A bag gripper's claw has two arms joined by a shaft, but an air cylinder drives only one of them. The shaft must make the other keep up. Distances are from its middle, the same both ways.

- Ball bearings: 20 mm bore, 12 mm wide, inner faces at 106 mm.
- Arms: 15 mm thick, from 142.5 to 157.5 mm, bored 20 mm, with keyways for a 6 × 6 × 14 mm key. A loose sleeve fills the space between bearing and arm, and a washer with an 8 mm screw holds each arm on.
- Fixed plates at 88 mm have 36 mm holes for the shaft to pass.
- Loads: 1,870 N across the driven end; 61 N m passed to the far arm.
- The far arm's fingertips, 350 mm from the axis, should lag by no more than about 1 mm from twist between the bearings.
- Wet, dusty air near bagged goods. 600 a year.

Twist sets the diameter. Over the 212 mm between the bearings, 61 N m would turn a 20 mm shaft by 0.011 rad, or 3.7 mm at the fingertips. At 32 mm it is 0.6 mm, and the shaft still clears the 36 mm holes by 2 mm all round.

I turn it from bright 304 bar, 32 mm across, which needs no coating in damp dust. Near each end it tapers to a 26 mm shoulder, which meets the bearing's inner ring only. The bearing seats are ground to 20.01 mm for a light press. Beyond them the shaft is 19.96 mm, so sleeve and arm slide on.

At the driven bearing, 1,870 N × 38 mm bends the 20 mm section to 90 MPa. With 39 MPa of torsion that makes about 113 MPa, against a yield of 205.

The keyways are 3.5 mm deep and open at the ends, so a key goes in from the side and the arm slides over it. Each end has an M8 thread.

CAD program (build123d, mm):

```python
"""Claw shaft."""

import math
from collections import namedtuple
from types import SimpleNamespace as Sizes
from build123d import *

FORE = (1, 0, 0)
LEFT = (0, 1, 0)
UP = (0, 0, 1)
BOTH = (1, -1)
Holes = namedtuple("Holes", "kind d depth way points pitch", defaults=[None])
LEAD_IN = 1
SLIP = 0.04
DRILL_POINT, DOT_POINT, TAP_RUN_OUT = 140, 118, 3  # degrees, degrees, pitches
PITCH = {3: 0.5, 4: 0.7, 5: 0.8, 6: 1, 8: 1.25, 10: 1.5, 12: 1.75, 16: 2, 20: 2.5, 24: 3}
SUNK_HEAD = {6: (13.44, 4), 12: (26.88, 8)}  # ISO 10642: head, key
CLEARANCE = {3: 3.4, 4: 4.5, 6: 6.6, 8: 9, 10: 11, 12: 13.5, 16: 17.5, 20: 22, 24: 26}
ARM_T = 15
CLAW_Y = 150
BLOCK = Sizes(y=116, thick=20, wide=66)
CLAW_BEARING = (20, 42, 12)  # 6004
SHAFT = Sizes(d=32, shoulder=26, key=(6, 6, 14), key_depth=3.5, fit=0.01)  # seats k5


def corner_edges(corners, closed=True):
    """Lines and arcs through corners (x, y, radius)."""
    points, turns = [Vector(c[0], c[1]) for c in corners], []
    for k, (p, c) in enumerate(zip(points, corners)):
        if not c[2]:
            turns.append([p])
            continue
        a, b = (points[k - 1] - p).normalized(), (points[(k + 1) % len(points)] - p).normalized()
        half = math.acos(a.dot(b)) / 2
        turns.append([p + a * (c[2] / math.tan(half)), p + (a + b).normalized() * (c[2] / math.sin(half) - c[2]), p + b * (c[2] / math.tan(half))])
    edges = []
    for k, turn in enumerate(turns):
        if len(turn) == 3:
            edges.append(Edge.make_three_point_arc(*turn))
        if closed or k + 1 < len(turns):
            edges.append(Edge.make_line(turn[-1], turns[(k + 1) % len(turns)][0]))
    return edges


def outline(corners, eyes=(), blend=0):
    """A face through corners (x, y, radius), with round eyes (centre, diameter) blended in."""
    area = sum(a[0] * b[1] - a[1] * b[0] for a, b in zip(corners, [*corners[1:], corners[0]]))
    with BuildSketch() as sketch:
        add(Face(Wire(corner_edges(corners if area > 0 else corners[::-1]))))
        for centre, d in eyes:
            with Locations(centre):
                Circle(d / 2)
        if blend:
            fillet(kinks(sketch.face()), blend)
    return sketch.face()


def kinks(face):
    """The vertices at which an outline isn't smooth."""
    ways = lambda v: [e.tangent_at(t) for e in face.edges() for t in (0, 1) if (e.position_at(t) - Vector(v)).length < 1e-4]
    return [v for v in face.vertices() if abs(ways(v)[0].dot(ways(v)[1])) < 0.9999]


def oval(centre, long, wide, angle=0):
    with BuildSketch() as sketch:
        with Locations(centre):
            SlotOverall(long, wide, rotation=angle)
    return sketch.face()


def turned(profile, arc=360):
    """A solid of revolution about z through (diameter, z)."""
    with BuildPart() as part:
        with BuildSketch(Plane.XZ):
            add(outline([(d / 2, z, 0) for d, z in profile]))
        revolve(axis=Axis.Z, revolution_arc=arc)
    return part.part


def facing(point, way):
    """The place at a point whose z points along way, with x kept forward where it can be."""
    return Plane(origin=point, x_dir=next(x for x in (FORE, LEFT, UP) if abs(Vector(x).dot(Vector(way))) < 1e-9), z_dir=way).location


def hole_sets(holes):
    """All the sets of holes in a table, a list or one set."""
    if isinstance(holes, Holes):
        return [holes]
    return [h for some in (vars(holes).values() if isinstance(holes, Sizes) else holes) for h in hole_sets(some)]


def pitch_of(h):
    return h.pitch or PITCH[h.d]


def tap_drill(h):
    return round((h.d - pitch_of(h)) * 20) / 20


def countersink(h):
    return next(head for d, (head, _) in SUNK_HEAD.items() if CLEARANCE[d] == h.d)


def rim_form(h, arc=360):
    return turned([(h.d - 2 * h.depth, 0), (h.d + h.depth, 0), (h.d + h.depth, -1.5 * h.depth)], arc)


def hole_form(h):
    """The room of one hole, from its mouth at z = 0 down."""
    if h.kind == "rim":
        return rim_form(h)
    point = lambda d, z: [(d, -z), (0, -z - d / 2 / math.tan(math.radians((DOT_POINT if h.kind == "dot" else DRILL_POINT) / 2)))]
    mouth = [(h.d + 2 * LEAD_IN, 0), (h.d, -LEAD_IN)] if h.kind == "seat" else [(h.d, 0)]
    floor = [(0, -h.depth)]
    if h.kind == "sunk":
        mouth = [(countersink(h), 0), (h.d, (h.d - countersink(h)) / 2)]
    if h.kind in ("blind", "dot"):
        floor = point(h.d, h.depth)[1:]
    if h.kind == "tap":
        floor = [(tap_drill(h), -h.depth), *point(tap_drill(h), h.depth + TAP_RUN_OUT * pitch_of(h))]
    if h.kind == "ream":
        floor = [(h.d - 0.2, -h.depth), *point(h.d - 0.2, h.depth + 2)]
    return turned([(0, 0), *mouth, (h.d, -h.depth), *floor])


def bore(holes):
    """Cuts holes in the part that is being built."""
    for h in hole_sets(holes):
        form = hole_form(h)
        add([form.moved(facing(p, h.way)) for p in h.points], mode=Mode.SUBTRACT)


SHAFT_SHOULDER, SHAFT_END = BLOCK.y - BLOCK.thick / 2, CLAW_Y + ARM_T / 2 - 0.5
SHAFT_HOLES = [Holes("tap", 8, 20, (0, 0, s), [(0, 0, s * SHAFT_END)]) for s in BOTH]


def claw_shaft_profile():
    d, seat = CLAW_BEARING[0], SHAFT_SHOULDER + CLAW_BEARING[2]
    half = [(SHAFT.d, SHAFT_SHOULDER - 6), (SHAFT.shoulder, SHAFT_SHOULDER - 3), (SHAFT.shoulder, SHAFT_SHOULDER), (d + SHAFT.fit, SHAFT_SHOULDER), (d + SHAFT.fit, seat), (d - SLIP, seat + 1),
            (d - SLIP, SHAFT_END - 0.5), (d - 1, SHAFT_END), (0, SHAFT_END)]
    return [(x, -z) for x, z in half[::-1]] + half


wide, _, long = SHAFT.key
with BuildPart() as part:
    add(turned(claw_shaft_profile()))
    bore(SHAFT_HOLES)
    with BuildSketch(Plane.YZ.offset(CLAW_BEARING[0] / 2 - SHAFT.key_depth)):
        add([oval((0, s * SHAFT_END), 2 * long + wide, wide, 90) for s in BOTH])  # DIN 6885, open at the end
    extrude(amount=wide, mode=Mode.SUBTRACT)

result = part.part
```
